A heat press turns its arms and levers on four of these pins, so 4,000 are needed a year. Each pin crosses an upright made of two 4 mm plates with 12.2 mm holes, their inner faces 70 mm apart. Between them swings a boss, 67 mm wide over its flanges, on two dry bushes of 12 mm bore. Each bush bears over 8 mm, and their centres lie 28.5 mm either side of the middle. The boss loads the pin with 4.7 kN at each pressing, 150 times a day, and no oil is allowed. The pin must come out for service, and securing it must not squeeze the plates against the boss.

The pin needs a smooth journal under both bushes and both plates, and a fastening that can't pinch. I make a shoulder bolt. Its 11.95 mm shank is 79 mm long, 1 mm more than the upright's 78 mm, so the nut and its washer tighten on the shoulder and leave the plates free.

Half the load, 2,350 N, acts 8.5 mm from the middle of each plate. That bends the shank to 2,350 x 8.5 / 168 = 119 MPa, which is modest for 23MnB4 bolt steel.

The end steps down to M10 and is 14 mm long, enough for a 2.5 mm washer and a full nut. The thread stays outside the bearing length. The head is a hexagon, 18 mm across flats, and the tip has a 1 mm chamfer.

At 4,000 a year the blank is cold headed. The shank is then ground for the bushes' linings and nickel plated against rust, since it runs dry.

The model, in OpenSCAD:

```openscad
// Pivot bolt. A shoulder bolt with a hexagon head.

$fn = 96;

JOURNAL = 11.95; // the shank is 12 f7 once plated
END_D = 10;
BOLT_END = 14;
UPRIGHT_T = 4;
UPRIGHT_GAP = 70;
UPRIGHT_W = UPRIGHT_GAP + 2 * UPRIGHT_T;
BOLT_SHANK = UPRIGHT_W + 1;
BOLT_L = BOLT_SHANK + BOLT_END;
HEXAGON = [18, 7.5]; // across flats, head

eps = 0.01;

// Cylinder on z = 0, chamfered at the bottom and, if top is true, at the top
module chamfered_cylinder(r, h, c, top = true) {
    hull() {
        cylinder(r = r - c, h = h);
        translate([0, 0, c])
            cylinder(r = r, h = h - (top ? 2 : 1) * c);
    }
}

module hexagon(flats, height) {
    intersection() {
        chamfered_cylinder(0.58 * flats, height, 0.06 * flats);
        translate([0, 0, -eps])
            cylinder(d = flats / cos(30), h = height + 2 * eps, $fn = 6);
    }
}

union() {
    hexagon(HEXAGON[0], HEXAGON[1]);
    translate([0, 0, -BOLT_SHANK])
        cylinder(d = JOURNAL, h = BOLT_SHANK + eps);
    translate([0, 0, -BOLT_L])
        chamfered_cylinder(END_D / 2, BOLT_L, 1, top = false);
}
```
